A pool robot's rear roller is a plastic tube that carries torque from one track wheel to the other. This piece joins the tube's end to a wheel and runs in the chassis bearing.

From the tube's end, outward:
- Tube: 50 mm outside, 46 mm bore with some scatter. Keys 2.4 mm wide at 90°, 180° and 270° reach in to radius 20.5; a channel 10.4 mm wide at 0° reaches radius 19.
- Chassis wall: inner face at 13.5 mm, with a hole 31.4 mm across, open to the rear by a slot 24.4 mm wide. The finished roller goes in through the slot, and the bearing is then slid on from outside. The roller must stop against the wall when a wheel is pulled outward.
- Bearing: 14 to 40.5 mm, bore tapering from 24.1 to 23.5 mm.
- Wheel: hexagonal socket, 19.15 mm across flats, from 40.8 to 48 mm, then a 2.5 mm web with a 5.5 mm screw hole.
- 7 N m in a jam; 54 rpm.
- The tube must fill and drain.
- 120,000 a year, for chlorinated water.

One acetal moulding does three jobs: plug, journal and wheel seat.

The plug goes 22 mm into the tube, with slots for the three keys and the channel, so torque passes through shapes and not glue. It has 0.4 mm of play all round for the scatter of the bore. Draft thins it toward its inner end, where a second land restores the diameter and stops rocking.

The journal starts at 24 mm and tapers with the bearing, which keeps about 0.35 mm of play. The hexagon is 19 mm across flats and 7.2 mm long. At 7 N m its flats see about 2 × 7,000 / (7.2 × 11²) = 16 MPa, well within acetal's strength. A 4 mm pilot takes the wheel's screw.

A ring round the journal ends at 13 mm, half a millimetre from the chassis wall, and is the stop for an outward pull. Four holes of 6.5 mm let air and water through. Plug and journal are hollow, and small cores lighten the hexagon, so that thick places don't sink.

The part in CadQuery (millimetres):

```python
"""Rear adaptor."""

import math
import cadquery as cq

FINE_DRAFT = 0.6  # ribs, bosses, bores and teeth
BOSS = 10
PILOT = 4
TRACK_X = 171
REAR_WEB = 27
SLEEVE_D, SLEEVE_END = 32, 190.5  # rear bearing
ROLLER_L = 300
CHANNEL_W = 7.2
CHANNEL_WALL = 1.6
FLOOD_D, FLOOD_R = 6.5, 17  # holes in the adaptors that let the air out of the tubes
TUBE_D, TUBE_WALL, TUBE_KEY, TUBE_KEYS = 50, 2, 2.4, 4
TUBE_PLAY = 0.4  # round an adaptor's plug, for the scatter of the extruded bore
REAR_JOURNAL = 24
REAR_HEX = 19
SIDE_X = 166


def rise(length, angle=FINE_DRAFT):
    return abs(length) * math.tan(math.radians(angle))


def cone(diameter, z0, z1):
    """A drafted pin with its size at z0, narrowing towards z1."""
    return cq.Solid.makeCone(
        diameter / 2,
        diameter / 2 - rise(z1 - z0),
        abs(z1 - z0),
        cq.Vector(0, 0, z0),
        cq.Vector(0, 0, math.copysign(1, z1 - z0)),
    )


def turned(corners):
    """A section (radius, z) revolved about z."""
    return cq.Workplane("XZ").polyline(corners).close().revolve(360, (0, 0), (0, 1))


journal = REAR_JOURNAL
shoulder = SLEEVE_END + 0.3 - ROLLER_L / 2
flats = REAR_HEX
end = TRACK_X + REAR_WEB - ROLLER_L / 2
collar = SIDE_X - 3 - ROLLER_L / 2

bore = TUBE_D - 2 * TUBE_WALL
fit = bore / 2 - TUBE_PLAY

# plug, flange and journal
part = turned([
    (0, -22),
    (fit - rise(22), -22),
    (fit, 0),
    (TUBE_D / 2 + 2, 0),
    (TUBE_D / 2 + 2, 2.3),
    (journal / 2, 2.3),
    (journal / 2 - rise(shoulder - 2.3), shoulder),
    (0, shoulder),
])
# a second land, so that it doesn't rock in the tube
part = part.union(turned([(fit - 1, -21.5), (fit, -20), (fit, -19), (fit - 1, -15)]))

# bears on the chassis wall when the wheel is pulled outward
inner, outer = (SLEEVE_D + 1) / 2, (SLEEVE_D + 5.2) / 2
slope = rise(collar - 2.3)
part = part.union(turned([(inner - slope, 2.3), (outer + slope, 2.3), (outer, collar), (inner, collar)]))

# hexagon, with its pilot hole and coring
part = part.union(
    cq.Workplane("XY", origin=(0, 0, shoulder))
    .polygon(6, 2 * flats / math.sqrt(3))
    .extrude(end - shoulder, taper=FINE_DRAFT)
)
coring = flats / 2 - 5.4
part = part.cut(cq.Workplane(obj=cone(PILOT, end, end - 14.5)))
part = part.cut(
    cq.Workplane("XY")
    .polarArray((BOSS + coring) / 2, 0, 360, 6)
    .eachpoint(lambda loc: cone(coring, end, end - 14.5).moved(loc))
)

# hollow of the plug and the journal
part = part.cut(turned([
    (0, -22),
    ((bore - 5) / 2, -22),
    ((bore - 5) / 2 - rise(22), 0),
    ((journal - 5) / 2, 0),
    ((journal - 5) / 2 - rise(end - 17), end - 17),
    (0, end - 17),
]))

# flood holes
part = part.cut(
    cq.Workplane("XY")
    .polarArray(FLOOD_R, 45, 360, TUBE_KEYS)
    .eachpoint(lambda loc: cone(FLOOD_D + 2 * rise(collar), collar, 0).moved(loc))
)

# slots for the tube's keys and the channel
part = part.cut(
    cq.Workplane("XY", origin=(0, 0, -22))
    .polarArray(bore / 2, 0, 360, TUBE_KEYS)
    .rect(10, TUBE_KEY + 0.6)
    .extrude(22, taper=FINE_DRAFT)
)
part = part.cut(
    cq.Workplane("XY", origin=(0, 0, -22))
    .center(bore / 2, 0)
    .rect(10, CHANNEL_W + 2 * CHANNEL_WALL + 0.8)
    .extrude(22, taper=FINE_DRAFT)
)

result = part
```
